- Closes the bottom and both ends of a syringe pump's case, and carries the pump.
- Datum: bench level below the case's front edge, at mid-length; sizes run back and up.
- The cover forms front, top and rear. Its section rises from 17 mm up at the front edge to 77 mm up at 54 mm back, then runs level to the rear wall at 145 mm. Its front and rear walls are 217.6 mm long, centred between the ends, and their lower edges end 5.5 mm up.
- Screw tabs at the cover's ends have their outer faces 218 mm apart. Each end has M3 nuts at 35.5 mm back and 42.9 mm up, 98 and 68 mm, and 136 and 43 mm.
- Rubber feet, 4 mm high, go underneath.
- The case must open from below for service.
- Load: the pump's weight, about 2 kg, and a hand leaning on top with 50 N.
- Stands in a fume hood, where solvent may drip.
- 150 a year.

One sheet makes floor and both ends, with two parallel bends. The cover already has front, top and rear, so the base needs no corner seams or welds. Six M3 screws through the ends hold the two together, and the base drops off downwards.

It is laser-cut from 1 mm DC01, bent and powder-coated against drips. At 150 a year this needs no tooling.

- **Ends:** 220 mm apart outside, so their inner faces meet the cover's tabs at 218 mm. Their outline follows the cover's section, slope included, so that no edge stands proud. The upper corners are rounded at 2 mm.
- **Holes:** 3.4 mm for M3, three in each end.
- **Floor:** 145 mm deep, its top 5 mm above the bench. The cover's edges stay 0.5 mm clear of it, so the load goes through the screws: (50 + 20) / 6 = 12 N each. Plain bends, with an inner radius of 1 mm, would clear the cover's four lower corners by only 0.06 mm. Powder coat takes about 0.07 mm on each part, so the corners would ride on them. Both bends are therefore notched at each end, 1.5 mm in from the floor's front or rear edge, and 2.5 mm in and up from the outer faces. The cover's 1 mm walls reach into these notches and stay 0.5 mm clear of bend and floor. The laser cuts them with the blank.
- **Openings:** the floor has only the notches at its four corners, 2.5 x 1.5 mm and partly filled by the cover's walls. Its 4 mm feet keep it above a thin puddle.

The model, in build123d:

```python
"""Pump base. The origin is at bench level and mid-length, 96 mm behind the case's front edge; y runs back, z up."""

import math
from build123d import *

UP = (0, 0, 1)
RIGHT = (1, 0, 0)
BACK = (0, 1, 0)
CLEAR = {3: 3.4, 4: 4.5, 5: 5.5, 6: 6.6}
PUMP_L, PUMP_FRONT, PUMP_REAR, PUMP_TOP, PUMP_LIP, PUMP_SLOPE, PUMP_T, PUMP_FOOT_H = 220, -96, 49, 77, 17, 48, 1, 4
PUMP_BROW = PUMP_FRONT + (PUMP_TOP - PUMP_LIP) / math.tan(math.radians(PUMP_SLOPE))
SLOPE = Plane((0, PUMP_FRONT, PUMP_LIP), RIGHT, Vector(UP).rotate(Axis.X, PUMP_SLOPE))
TAB_SCREW = 9
BEND_NOTCH = (2.5, 1.5)  # in and up from the outer faces, and in from the front or rear edge
TABS = [(SLOPE.from_local_coords((0, 43)), SLOPE.z_dir), (Vector(0, 2, PUMP_TOP), Vector(UP)), (Vector(0, PUMP_REAR, 43), Vector(BACK))]
CASE_SCREWS = [((at - out * TAB_SCREW).Y, (at - out * TAB_SCREW).Z) for at, out in TABS]


def folded(plane, t, *corners):
    """Section of sheet bent at a radius of its thickness. Its outer face runs anticlockwise through the corners."""
    corners = [Vector(corner) for corner in corners]
    inward = [Vector(a.Y - b.Y, b.X - a.X).normalized() for a, b in zip(corners, corners[1:])]
    with BuildSketch(plane) as section:
        with BuildLine():
            for depth in (0, t):
                at, radius = corners[0] + inward[0] * depth, 2 * t - depth
                for corner, before, after in zip(corners[1:], inward, inward[1:]):
                    centre = corner + (before + after) * (2 * t / (1 + before.dot(after)))
                    bend = [centre - way * radius for way in (before, (before + after).normalized(), after)]
                    Line(at, bend[0])
                    ThreePointArc(*bend)
                    at = bend[-1]
                Line(at, corners[-1] + inward[-1] * depth)
            for end in (0, -1):
                Line(corners[end], corners[end] + inward[end] * t)
        make_face()
    return section.sketch


def corners_at(sketch, *places):
    return [sketch.vertices().sort_by_distance(Vector(at))[0] for at in places]


side = PUMP_L / 2
with BuildPart() as base:
    extrude(folded(Plane.XZ, PUMP_T, (-side, PUMP_TOP), (-side, PUMP_FOOT_H), (side, PUMP_FOOT_H), (side, PUMP_TOP)), -PUMP_FRONT, both=True)
    with BuildSketch(Plane.YZ) as outline:
        shoulders = (PUMP_REAR, PUMP_TOP), (PUMP_BROW, PUMP_TOP), (PUMP_FRONT, PUMP_LIP)
        Polygon((PUMP_FRONT, 0), (PUMP_REAR, 0), *shoulders, align=None)
        fillet(corners_at(outline, *shoulders), 2 * PUMP_T)
        with Locations(*CASE_SCREWS):
            Circle(CLEAR[3] / 2, mode=Mode.SUBTRACT)
    extrude(amount=side, both=True, mode=Mode.INTERSECT)
    across, deep = BEND_NOTCH
    with Locations(*[(x, y, PUMP_FOOT_H) for x in (-side, side) for y in (PUMP_FRONT, PUMP_REAR)]):  # room for the cover's lower corners
        Box(2 * across, 2 * deep, 2 * across, mode=Mode.SUBTRACT)

result = base.part
```
